- Needed: 5,000 a year, for a classroom robot hand.
- This is the rear half of the thumb's end segment. It closes the segment and helps to hold the rubber joint link.
- Datum: the joint's centre, z toward the tip, x toward the front. This half lies at x below 0.
- The front half ends at x = 0 in a rim 1.6 mm thick, 2 mm at both ends: 24 wide at z = 0, 18 at z = 29, ends at z = 0.5 and 28.5, corner radius 6.5. It has two holes, 1.8 across and 2.5 deep, at y = ±3.2, z = 14.5.
- The link's head is 5.8 x 5.8, centred on x = 0, z = 5.6, and 12.5 wide. It enters from -y. Its neck, 2.8 thick, passes through the lower end. A barb round the head's middle, 2.2 wide, stands 0.8 out at the rear and toward the tip; it must snap in, so that the link can't slide out again.
- The segment below has a rear end that slopes away at 14°. Pupils will push the thumb backward: allow 25° before the segments touch.
- The two halves are never opened again.

Since the halves stay shut, I weld them by ultrasound and need no screws. Both are ABS, which welds well to itself. A 90° ridge, 0.3 mm high, runs along each flank's rim and melts into the other half. On the -y side it starts higher up, at z = 10.2, because the link's keyhole opens there. Two pegs, 1.7 mm across and 2 long, locate the halves before the weld; their tips are chamfered.

The lower end slopes at 14°. With the neighbour's 14° that leaves 28° for a thumb pushed backward, against the 25° asked.

The part is an injection-moulded shell with 1.6 mm walls (2 mm along z at the ends, of which the lower one holds the link's head), 6.5 mm deep at the joint and 6 at the tip. Flanks lean 3° so that it leaves the mould. Ribs inside reach down to the link's head and back it up. The middle two stand 2.2 mm apart, and the head's barb snaps in between them. The rear edges are rounded at 3.2 mm, as hands touch them.

The part in CadQuery (millimetres):

```python
"""Thumb tip back."""

import math
import cadquery as cq

LENGTH, WIDTH, BACK, CORNER = 29, (24, 18), (6.5, 6), 6.5
JOINT_GAP = 0.5
BACK_END = 14  # slope of the segments' ends behind the seam
FLANK = 3
SEGMENT_WALL, SEGMENT_END_WALL, BACK_EDGE_R = 1.6, 2, 3.2
SEGMENT_RIB, CHANNEL, SEAT_RIB_Y, SEAT_RIB_L = 1, 2.2, 4.9, 10.2  # two long ribs make a channel for the threading wire
PEG_Y, PEG_BOSS, PEG, PEG_L = 3.2, 3.7, 1.7, 2
DIRECTOR = 0.3  # height of the 90 degree ridges that melt in the ultrasonic welds
LINK_WIDTH, LINK_NECK, LINK_HEAD, LINK_REACH = 12.5, 2.8, 5.8, 5.6
HEAD_R = 1.8
NECK_FILLET = 1.2
SQUEEZE = 0.3


def tan(degrees):
    return math.tan(math.radians(degrees))


def post(y, z, x_free, x_root, d, draft=0.6):
    """A boss, d across at its free end."""
    length = x_free - x_root
    return cq.Workplane(obj=cq.Solid.makeCone(
        d / 2, d / 2 + length * tan(draft), length, cq.Vector(x_free, y, z), cq.Vector(-1, 0, 0)))


def rib(y0, y1, z0, z1, x_free, x_root, draft=0.6):
    more = abs(x_root - x_free) * tan(draft)
    return (
        cq.Workplane("YZ", origin=(x_free, (y0 + y1) / 2, (z0 + z1) / 2))
        .rect(y1 - y0, z1 - z0)
        .workplane(offset=x_root - x_free)
        .rect(y1 - y0 + 2 * more, z1 - z0 + 2 * more)
        .loft(ruled=True)
    )


def keyhole():
    """The seat of the link's upper head. It opens to -y."""
    half, head = LINK_WIDTH / 2, LINK_HEAD - SQUEEZE
    plane = cq.Workplane("XZ", origin=(0, half, 0))
    neck = plane.center(0, (LINK_REACH - 1) / 2).rect(LINK_NECK, LINK_REACH + 1).extrude(half + 14)
    return (
        cq.Workplane("XZ", origin=(0, half, 0))
        .center(0, LINK_REACH)
        .rect(head, head)
        .extrude(half + 14)
        .edges("|Y")
        .fillet(HEAD_R)
        .union(neck)
        .edges("|Y")
        .filter(lambda e: 0 < e.Center().z < 4)
        .fillet(NECK_FILLET - SQUEEZE / 2)
    )


def segment_body(share):
    """Half a segment's outside (share 0), or its room (1)."""
    wall, past = share * SEGMENT_WALL, 3 + share
    low = JOINT_GAP + share * SEGMENT_END_WALL
    high = LENGTH - low
    slope, lean = tan(BACK_END), (BACK[0] - BACK[1]) / LENGTH
    x_low = (lean * low - BACK[0] + wall) / (1 + lean * slope)
    x_high = (lean * high - BACK[0] + wall) / (1 - lean * slope)
    body = (
        cq.Workplane("XZ")
        .polyline([
            (past, low - past * slope),
            (x_low, low - x_low * slope),
            (x_high, high + x_high * slope),
            (past, high + past * slope),
        ])
        .close()
        .extrude(20, both=True)
    )
    for way in (1, -1):
        flank = cq.Plane(
            origin=(0, way * (WIDTH[0] / 2 - wall), 0),
            normal=(tan(FLANK), -way, (WIDTH[1] - WIDTH[0]) / 2 / LENGTH),
        )
        body = body.cut(cq.Workplane(flank).rect(100, 100).extrude(-50))
    return (
        body.edges()
        .filter(lambda e: abs(e.tangentAt(0.5).x) > 0.9)
        .fillet(CORNER - wall)
        .faces("<X")
        .edges()
        .fillet(BACK_EDGE_R - wall)
    )


def directors():
    """Along the middle of both flanks, but for where a keyhole opens."""
    def flank(side, z):
        return cq.Vector(0, side * (WIDTH[0] + (WIDTH[1] - WIDTH[0]) * z / LENGTH - SEGMENT_WALL) / 2, z)

    end = LENGTH - CORNER - 1
    ridges = [(flank(1, CORNER + 1), flank(1, end)), (flank(-1, SEAT_RIB_L), flank(-1, end))]
    return [
        cq.Workplane(cq.Plane(a, (1, 0, 0), b - a))
        .polyline([(0, -DIRECTOR), (DIRECTOR, 0), (0, DIRECTOR)])
        .close()
        .extrude((b - a).Length)
        for a, b in ridges
    ]


pegs = [(way * PEG_Y, LENGTH / 2) for way in (-1, 1)]
ribs = [((CHANNEL + SEGMENT_RIB) / 2, -1, LENGTH + 1), (SEAT_RIB_Y, -1, SEAT_RIB_L)]

room = segment_body(1)
for y, z0, z1 in ribs:
    for way in (-1, 1):
        room = room.cut(rib(way * y - SEGMENT_RIB / 2, way * y + SEGMENT_RIB / 2, z0, z1, 1, -14))
for y, z in pegs:
    room = room.cut(post(y, z, 1, -14, PEG_BOSS))

half = (
    segment_body(0)
    .cut(room)
    .cut(cq.Workplane("YZ").rect(100, 100).extrude(20))
    .cut(keyhole())
    .union(cq.Workplane("YZ").pushPoints(pegs).circle(PEG / 2).extrude(PEG_L))
    .faces(">X")
    .edges()
    .chamfer(0.3)
)
for ridge in directors():
    half = half.union(ridge)

result = half
```
